A steering servo stands shaft down on top of a folded sheet box, and this part carries it. Measure from the steering axis, with plus toward the box's outer end. The end walls' inner faces are at -46 and +25 mm, and the box is 26.5 mm wide. Two tabs fold inward over the ends with 1.6 mm inside bends; they have holes for M2.5 screws at -42.5 and +21.3, 9.2 mm either side of the middle. The side walls stop 8.5 mm below the tabs. The servo's case is 43 x 22 mm, with its middle at -9.5; the flange rests on the part's top and has M2.5 holes on a 50 x 12 mm pattern. It stalls at 0.7 N·m. Volume is 80 a year, for dry indoor use.

Stall torque puts only 700/(4 x 25.7) = 7 N on each servo screw, so the plate needs good threads and little else. I mill it from 7.94 mm acetal, thick enough for the M2.5 screws to bite directly, without nuts in a closed box.

It is 70.2 mm long, 0.4 mm short of each end wall, and as wide as the box. It hangs from the tabs and stays 0.6 mm above the side walls, so uneven folds there can't tilt the servo. The upper end edges have 1 mm chamfers for the tabs' inside bends.

The window is 43.4 x 22.6 mm with 2.2 mm corners. That leaves rails of only 1.95 mm along the sides, which is acceptable because all eight screws sit in the solid ends. The plate is taped down for milling, since clamping would squeeze those rails, and the threads are tapped in a jig.

The part in FreeCAD (millimetres):

```python
"""Servo plate."""

import FreeCAD as App
import Part
from FreeCAD import Vector

SHEET = 1.52
MEDIUM = 7.94
SIDES = (-1, 1)
CORNERS = [(end, side) for end in SIDES for side in SIDES]
BOX_X = (-47.5, 26.5)
BOX_W = 26.5
TAB_SCREW_X = (-42.5, 21.3)
TAB_SCREW_Y = 9.2
SERVO_PLATE_END_GAP = 0.4
STEER_SERVO = dict(l=43, w=22, shaft=12, below=19.5, above=6, flange=3, pitch=(50, 12), screw=2.5, horn=14, boot=3)


def four(pitch):
    return [(i * pitch[0] / 2, j * pitch[1] / 2) for i, j in CORNERS]


def block(x, y, z):
    return Part.makeBox(x[1] - x[0], y[1] - y[0], z[1] - z[0], Vector(x[0], y[0], z[0]))


def holes(places, d, depth):
    return [Part.makeCylinder(d / 2, depth, Vector(x, y, 0)) for x, y in places]


def servo_middle(servo):
    """From the shaft to the middle of the case."""
    return servo["l"] / 2 - servo["shaft"]


def servo_screws(servo):
    return [(x - servo_middle(servo), y) for x, y in four(servo["pitch"])]


TAB_SCREWS = [(x, s * TAB_SCREW_Y) for x in TAB_SCREW_X for s in SIDES]

plate = block((BOX_X[0] + SHEET + SERVO_PLATE_END_GAP, BOX_X[1] - SHEET - SERVO_PLATE_END_GAP), (-BOX_W / 2, BOX_W / 2), (0, MEDIUM))
top_ends = [e for e in plate.Edges if abs(e.CenterOfMass.z - MEDIUM) < 1e-6 and abs(e.CenterOfMass.y) < 1e-6]
plate = plate.makeChamfer(1, top_ends)

middle = -servo_middle(STEER_SERVO)
length = STEER_SERVO["l"] + 0.4
width = STEER_SERVO["w"] + 0.6
window = block((middle - length / 2, middle + length / 2), (-width / 2, width / 2), (0, MEDIUM))
uprights = [e for e in window.Edges if abs(e.CenterOfMass.z - MEDIUM / 2) < 1e-6]
window = window.makeFillet(2.2, uprights)
plate = plate.cut(window)

for hole in holes(TAB_SCREWS + servo_screws(STEER_SERVO), 2.5, MEDIUM):
    plate = plate.cut(hole)

result = plate
Part.show(result)
```
